At each end of a pool-cleaning robot, a visible piece must bridge the gap between lower chassis and upper shell above the cleaning roller, and shut it so that the pump draws no water there; 40,000 are needed a year, for sun and chlorinated water. From the roller's axis, the chassis ends 21 mm inboard and has three bosses for 3.9 mm screws 26.5 mm inboard, at 0 and ±105 mm across, with tops 75 mm up; the shell's lower edge is 78 mm up, its end wall's inner face 12.3 mm outboard in the middle and falling back 12 mm toward both sides of the 286 mm wide body. The roller is 85 mm across, and suction of up to 0.1 bar inside pulls the shell's end wall inward.

A face alone would leave the gap open, so the apron is an angle: a bowed face outside and a flat shelf behind it that reaches over the chassis to the three screws. ASA keeps its colour in the sun.

The shelf is 2.7 mm thick at the chassis's edge and thickens outward. Suction lifts its 33 mm overhang, so that not the chassis's edge but the screws hold it, where it is 2.6 mm thick: 0.01 × 33 × 22 × 6 / 2.6² = 6.4 MPa on average, and 12 MPa if 50 mm of each screw's 95 mm share bears the load. ASA yields at some 40 MPa. Four gussets under it stand against the chassis and keep the face square.

The shell's wall would bow inward at its foot and open the seam. An upstand 4 mm high and 220 mm long therefore follows the wall's curve, 0.5 mm behind it at the shelf and 0.8 mm at the top, and catches it. The face ends 47 mm above the axis, some 4.5 mm clear of the foam.

The piece is drawn forward from the mould, and one side core from above forms the upstand and the screw holes. Both ends of the robot use the same moulding.

The part in CadQuery (millimetres):

```python
"""Apron. The white apron over each roller. Its shelf shuts the body between shell and chassis, so that the pump draws only through the slot in the robot's floor.
It is drawn in its place at the robot's rear: x points outboard, y across and z up, and the roller's axis lies at x = 145, z = 40."""

import math
import cadquery as cq

DRAFT = 1
LEAST_DRAFT = 0.6
BIG_CLEAR = 4.3
BODY_HALF = 143
JOINT_Z = 118
CHASSIS_END = 124
END_BOW = 12
SHELF_X, SHELF_Z, FENDER_SCREWS = 114, 115, [(118.5, y) for y in (-105, 0, 105)]
UPSTAND_X, UPSTAND_HALF, UPSTAND_HIGH, UPSTAND_ROOT = 156.9, 110, 4, 2  # on the apron's shelf, behind the foot of the shell's end wall


def outline(points, y):
    """A closed wire at y through corners (x, z) or (x, z, radius); the first corner is sharp."""
    spots = [cq.Vector(p[0], p[1]) for p in points]
    wire = cq.Workplane("XZ", origin=(0, y, 0)).moveTo(spots[0].x, spots[0].y)
    for k in range(1, len(points)):
        tip, r = spots[k], points[k][2] if len(points[k]) > 2 else 0
        if r:
            come, go = (tip - spots[k - 1]).normalized(), (spots[(k + 1) % len(spots)] - tip).normalized()
            leg = r * math.tan(come.getAngle(go) / 2)
            first, last = tip - come * leg, tip + go * leg
            wire = wire.lineTo(first.x, first.y).tangentArcPoint((last.x, last.y), relative=False)
        else:
            wire = wire.lineTo(tip.x, tip.y)
    return wire.close()


def slope(degrees):
    return math.tan(math.radians(degrees))


def wedge(y, half, z0, z1, start, end, draft):
    """A block along x, from start to end; it narrows on the way by the draft."""
    wide, high, inset = 2 * half, z1 - z0, abs(end - start) * slope(draft)
    return (
        cq.Workplane("YZ", origin=(start, y, (z0 + z1) / 2))
        .rect(wide, high)
        .workplane(offset=end - start)
        .rect(wide - 2 * inset, high - 2 * inset)
        .loft(ruled=True)
    )


def end_bow(y):
    """How far the ends of the white body fall back from their middle."""
    return END_BOW * (y / BODY_HALF) ** 2


def bowed(section, half):
    """A loft through five sections across the body."""
    wires = [section(-y * half).val() for y in (-1, -0.5, 0, 0.5, 1)]
    return cq.Workplane(obj=cq.Solid.makeLoft(wires))


FENDER_LINE = [(158, JOINT_Z + 1), (158, 115.2), (148, 111), (143.5, 107), (150, 101), (150.5, 96), (144, 89.5), (143.3, 86)]


def fender_skin(back, front, line=FENDER_LINE, half=BODY_HALF + 1):
    """The apron's section, between two distances in front of its outer face, bowed like the shell."""
    def section(y):
        bow, rounded = end_bow(y), [(x, z, 1.5 * (89 < z < 112)) for x, z in line]
        return outline([*[(x - bow + back, z, r) for x, z, r in rounded], *[(x - bow + front, z, r) for x, z, r in rounded[::-1]]], y)

    return bowed(section, half)


def shelf_upstand():
    """The pump's suction presses the shell's end wall on it."""
    def section(y):
        x, foot, top = UPSTAND_X - end_bow(y), JOINT_Z - 1, JOINT_Z + UPSTAND_HIGH
        return outline([(x - UPSTAND_ROOT, foot), (x, foot), (x - 0.6, top), (x - UPSTAND_ROOT + 0.1, top)], y)

    ends = (
        cq.Workplane("XY", origin=((SHELF_X + 160) / 2, 0, JOINT_Z - 2))
        .rect(160 - SHELF_X, 2 * UPSTAND_HALF)
        .extrude(130 - (JOINT_Z - 2), taper=DRAFT)
    )
    return bowed(section, BODY_HALF).intersect(ends)


behind = fender_skin(-60, -1.5)
gusset = [(CHASSIS_END - 0.45, 98), (160, 97), (160, SHELF_Z + 1), (CHASSIS_END + 0.02, SHELF_Z + 1)]  # it stands against the chassis

# the shelf's underside falls outward by its draft
shelf = (
    cq.Workplane("XZ")
    .polyline([
        (SHELF_X, SHELF_Z),
        (SHELF_X + 50, SHELF_Z - 50 * slope(LEAST_DRAFT)),
        (SHELF_X + 50, JOINT_Z + 0.5),
        (SHELF_X, JOINT_Z + 0.5),
    ])
    .close()
    .extrude(150, both=True)
    .intersect(behind)
)

fender = fender_skin(-3.4, 0).union(shelf)
for y in (-120, -42, 42, 120):
    fender = fender.union(
        outline(gusset, y)
        .extrude(2, both=True)
        .intersect(wedge(y, 0.7, 80, 130, 123, 160, -LEAST_DRAFT))
        .intersect(behind)
    )
fender = fender.intersect(wedge(0, BODY_HALF, 87.3, JOINT_Z, 158.2, 100, LEAST_DRAFT))
fender = fender.union(shelf_upstand())

for y in (-83, 0, 83):
    bow = end_bow(y)
    fender = fender.union(
        outline([(143.4 - bow, 90), (152.5 - bow, 92, 3), (153 - bow, 102, 3), (147.5 - bow, 101.5), (148.5 - bow, 96)], y)
        .extrude(2, both=True)
        .intersect(wedge(y, 1.4, 80, 110, 136, 156, 1.5))
    )

screws = (
    cq.Workplane("XY", origin=(0, 0, SHELF_Z - 1))
    .pushPoints(FENDER_SCREWS)
    .circle(BIG_CLEAR / 2)
    .extrude(JOINT_Z - (SHELF_Z - 1))
)
result = fender.cut(screws)
```
